A 12 kg bridge with two moving arms stands on six feet, which hold its 14 mm base plate 28 mm above an aluminium deck. Through each foot runs an M6 screw, tightened to about 6 kN, that clamps base and deck together. Some of the screw axes are only 20 mm from the edge of the base, and heads of other screws hang 6 mm below it, 45 mm from the nearest foot's axis. The arms push sideways with 60 N each, up to 230 mm above the deck, and the bridge must not rock. The room is a clean room; 240 feet a year.

A plain round spacer is all this needs: 36 mm across, 28 high, with a 6.6 mm hole for the screw. It is cut from drawn 6061 bar, faced and drilled on the lathe. The bar's outside stays as drawn, because only the two end faces and the height matter.

The diameter is nearly as large as the place allows. With the axis 20 mm from the edge, 36 mm leaves 2 mm of base outside the foot. A wide face resists rocking and spares the soft aluminium on both sides: 6,000 N over 984 mm² is 6 MPa. The hanging screw heads are well clear.

The screw passes straight through, so the foot has no thread of its own and can go in either way up. Anodising keeps the bare metal from shedding in the clean room.

CAD program (CadQuery, mm):

```python
"""Bridge foot."""

import cadquery as cq

CLEARANCE = {2.5: 2.9, 3: 3.4, 3.5: 3.9, 4: 4.5, 5: 5.5, 6: 6.6, 8: 9, 10: 11}

BRIDGE_BASE_Z = (28, 42)
outer = 36
inner = CLEARANCE[6]
height = BRIDGE_BASE_Z[0]

result = cq.Workplane("XY").circle(outer / 2).circle(inner / 2).extrude(height)
```
